Four of these hold the ends of a conveyor's two return rollers; 8,000 are needed a year. Take the roller's axis and the flat face of the supporting bracket as datum. The bracket has M5 threads 29.7 mm below the axis and 26 either side; above 10.7 below the axis its ribs project up to 5 mm toward the roller. The roller turns on a 626 bearing, bore 6 and inner ring 10.2 across, whose outer face is 15 mm from the bracket; leave 0.6 mm of end float. A trough-shaped guard ends 10.1 mm from the bracket, with 4 mm sockets 18.5 either side of the axis, and needs support there. For belt changes the piece leaves sideways through a frame window 52 wide that spans 1.3 to 13.3 above the axis. The load is a few newtons, 20 N with handling, in dry indoor air.

One piece must step over the ribs, carry a bearing pin and hold the guard, at a load of only 20 N. That is a moulding, here in PA6-GF30 for stiffness, with 3.5 mm walls and 1° of draft.

The foot lies flat on the bracket with two 5.5 mm screw holes. At 11.5 mm below the axis the wall steps out by 6 mm, which clears the 5 mm ribs. With 20 N at the bearing, 17.4 mm out, the step sees about 350 N mm, or some 3 MPa.

A hub 10 mm in diameter ends 14.4 mm from the bracket. It touches only the inner ring and leaves the 0.6 mm float. Its hole is cored small and reamed to 5.95 mm, to grip a pressed-in 6 mm steel pin. Two 3.8 mm pegs enter the guard's sockets. The outline narrows upward and is about 46 mm wide where it enters the 52 mm window.

The part in CadQuery (millimetres):

```python
"""Roller clip. On the roller's axis; z = 0 lies on the bracket, +z toward the roller."""

from math import radians, tan
import cadquery as cq

SIDES = (-1, 1)
CLEAR = {3: 3.4, 4: 4.5, 5: 5.5, 6: 6.6, 8: 9}
MOULD_DRAFT = 1
BELT_T = 1.8
SPINDLE_D = 32
AXIS_Z = 896
ROLLER_BEARING = (6, 19, 6, 10.2)
FRAME_X = 81
PAD_STOCK = 0.5
SIDE_X = FRAME_X + PAD_STOCK
BED_Z = SPINDLE_D / 2
STAND_H = 789
BRACKET_WEB = (2, 6.5)
CLIP_SCREW_Z, CLIP_SCREW_PITCH = 47, 52
ROLLER_D = 25
ROLLER_BEARING_X = 62.5
ROLLER_FLOAT = 0.6  # on its pins at each end, for the scatter of the frame's extruded width
ROLLER_Z = AXIS_Z - BED_Z - BELT_T - ROLLER_D / 2
CLIP_OFF, CLIP_T, CLIP_STEP, CLIP_CROWN, CLIP_EDGE = 6, 3.5, 11.5, 9, 6
CLIP_CROWN_W, CLIP_R, CLIP_HUB_D = 40, 4, 10  # the hub bears on the inner ring only
PEG_Y = 18.5
PEG_D = 3.8
PEG_L = 6
PEG_ROOT = 0.8
CLIP_DROP = ROLLER_Z - STAND_H - CLIP_SCREW_Z
CLIP_HUB = SIDE_X + BRACKET_WEB[0] - ROLLER_BEARING_X - ROLLER_BEARING[2] - ROLLER_FLOAT
CLIP_BORE = ROLLER_BEARING[0] - 0.05


def both_sides(half):
    """The points of an outline that is symmetric about x = 0."""
    return half + [(-x, y) for x, y in reversed(half)]


def clip_step():
    """The (y, z) points at which the clip's back steps over the bracket's rib and ledge."""
    return [(-CLIP_STEP - 1, 0), (-CLIP_STEP, CLIP_OFF)]


def corner(x, y, z=0):
    return cq.selectors.NearestToPointSelector((x, y, z))


half, low, top, riser = CLIP_SCREW_PITCH / 2, -CLIP_DROP - CLIP_EDGE, CLIP_OFF + CLIP_T, -CLIP_STEP - CLIP_T
hub, r = CLIP_HUB_D / 2, PEG_D / 2
tip = r - PEG_L * tan(radians(MOULD_DRAFT))

peg_profile = (
    cq.Sketch()
    .polygon([(0, CLIP_OFF), (r + 1, CLIP_OFF), (r + 1, top), (r, top), (tip, top + PEG_L), (0, top + PEG_L), (0, CLIP_OFF)])
    .vertices(corner(r, top)).fillet(PEG_ROOT).reset()
    .vertices(corner(tip, top + PEG_L)).fillet(1).reset()
)
peg = cq.Workplane("XZ").placeSketch(peg_profile).revolve(360, (0, 0, 0), (0, 1, 0))

hub_profile = (
    cq.Sketch()
    .polygon([(0, CLIP_OFF), (hub + 2, CLIP_OFF), (hub + 2, top), (hub + 0.2, top), (hub, CLIP_HUB), (0, CLIP_HUB), (0, CLIP_OFF)])
    .vertices(corner(hub + 0.2, top)).fillet(1).reset()
)
boss = cq.Workplane("XZ").placeSketch(hub_profile).revolve(360, (0, 0, 0), (0, 1, 0))

front = both_sides([(half + CLIP_EDGE, low), (half + CLIP_EDGE, CLIP_EDGE - CLIP_DROP), (CLIP_CROWN_W / 2, CLIP_CROWN)])
plate = cq.Sketch().polygon(front + front[:1]).vertices().fillet(CLIP_R).reset()

side = (
    cq.Workplane("YZ")
    .polyline([(low, 0), *clip_step(), (CLIP_CROWN, CLIP_OFF), (CLIP_CROWN, top), (riser + 0.5, top), (riser - 0.5, CLIP_T), (low, CLIP_T)])
    .close()
    .extrude(CLIP_SCREW_PITCH, both=True)
    .edges("|X").edges(corner(0, -CLIP_STEP, CLIP_OFF)).fillet(1)
    .edges("|X").edges(corner(0, riser + 0.5, top)).fillet(1 + CLIP_T)
    .edges("|X").edges(corner(0, riser - 0.5, CLIP_T)).fillet(1.5)
)

piece = cq.Workplane("XY").placeSketch(plate).extrude(top, taper=MOULD_DRAFT).intersect(side).union(boss)
for s in SIDES:
    piece = piece.union(peg.translate((s * PEG_Y, 0, 0)))

screws = (
    cq.Workplane("XY")
    .pushPoints([(s * half, -CLIP_DROP) for s in SIDES])
    .circle(CLEAR[5] / 2)
    .extrude(CLIP_T)
)
bore = cq.Workplane("XY", origin=(0, 0, CLIP_OFF)).circle(CLIP_BORE / 2).extrude(CLIP_HUB)

result = piece.cut(screws).cut(bore)
```
